The top of a microscope's tower has one round opening that must be closed. Mains parts lie inside the stand.
- The opening is a reamed 20 mm hole, square to a flat painted roof about 5.3 mm thick, with free space below.
- A drink spilt on the roof must not run in through the hole.
- The edge of a vent grille passes 16.9 mm from the hole's centre, and the cap must not touch it.
- The cap carries no load, but must stay in when the stand is lifted or wiped.
- Rooms of 5 to 40 °C.
- 400 are needed a year.

Closing a plain hole needs only a plug with a brim. I turn it from ABS bar, because 400 small caps a year do not justify a mould.

The plug is 20.1 mm across, so the 20 mm hole squeezes it by 0.1 mm and holds it without screws or adhesive. That is a strain of 0.1 / 20 = 0.5 %, which ABS takes. A 16 mm bore leaves a wall of about 2 mm, which gives way more easily than a solid plug. The plug is 6 mm long and so grips through the whole roof.

The brim is 32 mm across and 2 mm thick. It covers 6 mm of roof all round the hole, and its edge stays 0.9 mm clear of the grille. The bore stops below the brim, so the top is closed. A shallow slot, 2.2 mm wide and 1 mm deep, crosses it.

The part in CadQuery (millimetres):

```python
"""Tool cap."""

import cadquery as cq

# The (r, z) outline; outer corners and mouths are chamfered.
profile = [
    (8.3, -6),
    (10.05 - 0.3, -6),
    (10.05, -6 + 0.3),
    (10.05, 0),
    (16 - 0.3, 0),
    (16, 0.3),
    (16, 1),
    (13.5, 2),
    (0, 2),
    (0, 0),
    (8, 0),
    (8, -6 + 0.3),
]

result = (
    cq.Workplane("XZ")
    .polyline(profile)
    .close()
    .revolve(360, (0, 0), (0, 1))
)

pocket = cq.Workplane("XY", origin=(0, 0, 1)).rect(2.2, 36).extrude(1)
result = result.cut(pocket)
```
